Last gear and output shaft of a servo: 1.05 N m at stall, plus up to 52 N sideways from the horn. Datum: lower end on the axis, z up, mm.

- Driver: steel pinion, 13 teeth, module 0.4, 20 degrees, shifted out by 0.3 module, 11 away toward -x; teeth from z = 0.25 to 4.65. Ratio 42:13.
- Bearings, 6 x 10 x 2.5: the lower stands at z = 0 on a fixed 6 mm boss; the upper sits in the cover from z = 7. No pressing force may pass through the balls.
- A 14.8 diameter wheel, 11 away toward -x, passes at z = 4.5 to 6.7.
- Horn: 25-tooth spline, 5.9 x 3.6, ending at z = 14.1; M3 screw.
- Sensor: a 3 mm shaft rises to z = 5.4 and must follow without slip, through a keyed plastic insert 3 high.
- Fixed posts above z = 4.5, from radius 5.3 outward, limit travel to 100 degrees each side of +x.
- 50,000 a year.

Wheel and shaft are one piece, so no joint has to carry 1.05 N m. At 8.4 mm that is 125 N on the teeth, about 230 MPa at the root. Hard phosphor bronze takes it and wears well against a steel pinion.

The lower bearing sits inside the wheel, pressed in by its outer ring, which saves its height. Above it a 4.6 mm pocket with a keyway takes the sensor's insert.

The hub is 6.8 mm, slim enough to pass the neighbouring wheel by 0.19 mm. The journal is 5.99 mm and the spline 5.9, so the upper bearing slips over both.

A hole at 6.4 mm radius takes a pressed-in stop pin on the +x side.

The spline is cut by an outside broach, which runs out into a 5.2 mm groove. With the M3 thread inside, that is the shaft's weakest section in torsion: 43 MPa at stall.

The part in CadQuery (millimetres):

```python
"""Output gear."""

import math
import cadquery as cq

BOTTOM_H = 7
SLEEVE_H = 15.5
SLEEVE_Z = BOTTOM_H
DECK_Z = SLEEVE_Z + SLEEVE_H
CHAMFER = 0.2
MODULE, TEETH = 0.4, 42
FACES = [1.5, 1.5, 2, 4]
SHIFT, PRESSURE_ANGLE = 0.3, 20  # pinions are shifted out, wheels in
BACKLASH = 0.032  # half off either gear, for centres as moulded
BUSH_H = 1.5
BUSH_FLOOR = 0.8
END_FLOAT, END_PLAY = 0.2, 0.2  # of all the gears on one pin, and of the output
FACE_GAP = 0.3  # left between faces that pass each other, with both at the worst end of their float
PINION_L = {1: FACES[0] + FACES[1] + 2 * (END_FLOAT + FACE_GAP), 2: 4.8, 3: 6.4}
SHAFT_PRESS = 0.02
MOTOR_PAD_H = 0.5
MOTOR_Z = DECK_Z - MOTOR_PAD_H
DECK_BUSH_Z = MOTOR_Z + BUSH_FLOOR
THRUST_Z = DECK_BUSH_Z + BUSH_H
COVER_BUSH_Z = THRUST_Z + PINION_L[1] + PINION_L[3] + END_FLOAT
TIP_Z = 42.3
OUTPUT_Z = COVER_BUSH_Z - END_FLOAT - FACES[2] - FACE_GAP - END_PLAY - FACES[3]
SPLINE_TEETH, SPLINE_D, SPLINE_ROOT_D, SPLINE_L, SPLINE_LAND = 25, 5.9, 5.3, 3.6, 0.14  # 25T servo spline
RELIEF_D, RELIEF_W = 5.2, 0.8  # run-out under the spline
HORN_THREAD_D, HORN_THREAD_L, HORN_DRILL_D, HORN_DRILL_L = 3, 5, 2.5, 6.5  # M3 horn screw
BEARING_BORE, BEARING_D, BEARING_W = 6, 10, 2.5  # MR106
GEAR_SEAT_D = BEARING_D - 0.005
JOURNAL_D = BEARING_BORE - 0.01  # the inner rings slip over this journal and the deck's boss
RING_RELIEF_D = 8.8
RING_RELIEF_H = 0.2
HUB_D, UPPER_BEARING_Z = 6.8, COVER_BUSH_Z + FACE_GAP  # wheel 3 passes under the upper bearing
HUB_TOP_Z = UPPER_BEARING_Z - END_PLAY
STOP_PIN_D = 1.5
STOP_PIN_R = 6.4
COUPLING_D = 4.6
COUPLING_H = 3
KEY_D = 1.5
KEY_R = 2
COUPLING_Z = OUTPUT_Z + BEARING_W + RING_RELIEF_H


def polar(radius, degrees):
    return radius * math.cos(math.radians(degrees)), radius * math.sin(math.radians(degrees))


def gear_outline():
    """Involute teeth of the output wheel, with a tooth on +X."""
    pressure = math.radians(PRESSURE_ANGLE)
    pitch, tip = MODULE * TEETH / 2, MODULE * (TEETH / 2 + 1 - SHIFT)
    base, root = pitch * math.cos(pressure), tip - 2.25 * MODULE
    thickness = MODULE * (math.pi / 2 - 2 * SHIFT * math.tan(pressure)) - BACKLASH / 2

    def flank(radius, side, centre):
        roll = math.acos(min(base / radius, 1))
        angle = math.degrees(thickness / (2 * pitch) + math.tan(pressure) - pressure - math.tan(roll) + roll)
        return polar(radius, centre + side * angle)

    middle = (base + tip) / 2
    step = 360 / TEETH
    outline = cq.Workplane("XY").moveTo(*flank(root, -1, 0))
    for k in range(TEETH):
        centre = k * step
        outline = (
            outline.lineTo(*flank(base, -1, centre))
            .threePointArc(flank(middle, -1, centre), flank(tip, -1, centre))
            .threePointArc(polar(tip, centre), flank(tip, 1, centre))
            .threePointArc(flank(middle, 1, centre), flank(base, 1, centre))
            .lineTo(*flank(root, 1, centre))
            .threePointArc(polar(root, centre + step / 2), flank(root, -1, centre + step))
        )
    return outline.close()


def spline_points():
    pitch = 360 / SPLINE_TEETH
    crest, trough = (math.degrees(SPLINE_LAND / d) for d in (SPLINE_D, SPLINE_ROOT_D))
    tooth = [(SPLINE_ROOT_D, trough - pitch / 2), (SPLINE_D, -crest), (SPLINE_D, crest), (SPLINE_ROOT_D, pitch / 2 - trough)]
    return [polar(d / 2, k * pitch + angle) for k in range(SPLINE_TEETH) for d, angle in tooth]


def turned(*profile):
    """A round body about Z from the (radius, height) corners of its half section."""
    return cq.Workplane("XZ").polyline(profile).close().revolve(360, (0, 0, 0), (0, 1, 0))


def seat(diameter, depth, lead_in):
    """A round seat that runs up from z = 0, with a chamfer at its mouth."""
    return turned((0, 0), (diameter / 2 + lead_in, 0), (diameter / 2, lead_in), (diameter / 2, depth), (0, depth))


def output_profile():
    """Half section of the output shaft, from the top of its wheel to the spline's tip."""
    shoulder, tip = HUB_TOP_Z - OUTPUT_Z, TIP_Z - OUTPUT_Z
    spline = tip - SPLINE_L
    return [(HUB_D / 2, FACES[3]), (HUB_D / 2, shoulder), (JOURNAL_D / 2, shoulder), (JOURNAL_D / 2, spline - RELIEF_W - CHAMFER), (SPLINE_D / 2, spline - RELIEF_W),
            (RELIEF_D / 2, spline - RELIEF_W), (RELIEF_D / 2, spline), (SPLINE_D / 2, spline), (SPLINE_D / 2, tip - CHAMFER), (SPLINE_D / 2 - CHAMFER, tip)]


tip, pocket = TIP_Z - OUTPUT_Z, COUPLING_Z - OUTPUT_Z
spline_gaps = (
    cq.Workplane("XY", origin=(0, 0, tip))
    .circle(HUB_D / 2)
    .polyline(spline_points())
    .close()
    .extrude(-SPLINE_L)
)
gear = turned((0, FACES[3]), *output_profile(), (0, tip)).cut(spline_gaps)
gear = gear.union(gear_outline().extrude(FACES[3]))

# lower bearing, and the keyed pocket for the coupling above it
gear = (
    gear.cut(seat(GEAR_SEAT_D, BEARING_W, CHAMFER))
    .cut(cq.Workplane("XY").circle(RING_RELIEF_D / 2).extrude(pocket))
    .cut(cq.Workplane("XY").circle(COUPLING_D / 2).extrude(pocket + COUPLING_H))
    .cut(cq.Workplane("XY").center(0, KEY_R).circle(KEY_D / 2).extrude(pocket + COUPLING_H))
    .cut(cq.Workplane("XY").center(STOP_PIN_R, 0).circle((STOP_PIN_D - SHAFT_PRESS) / 2).extrude(FACES[3]))
)

# M3 for the horn screw
point = HORN_DRILL_D / 2 * math.tan(math.radians(31))
gear = gear.cut(
    turned((0, tip), (HORN_THREAD_D / 2 + CHAMFER, tip), (HORN_THREAD_D / 2, tip - CHAMFER), (HORN_THREAD_D / 2, tip - HORN_THREAD_L), (HORN_DRILL_D / 2, tip - HORN_THREAD_L),
           (HORN_DRILL_D / 2, tip - HORN_DRILL_L), (0, tip - HORN_DRILL_L - point))
)

result = gear
```
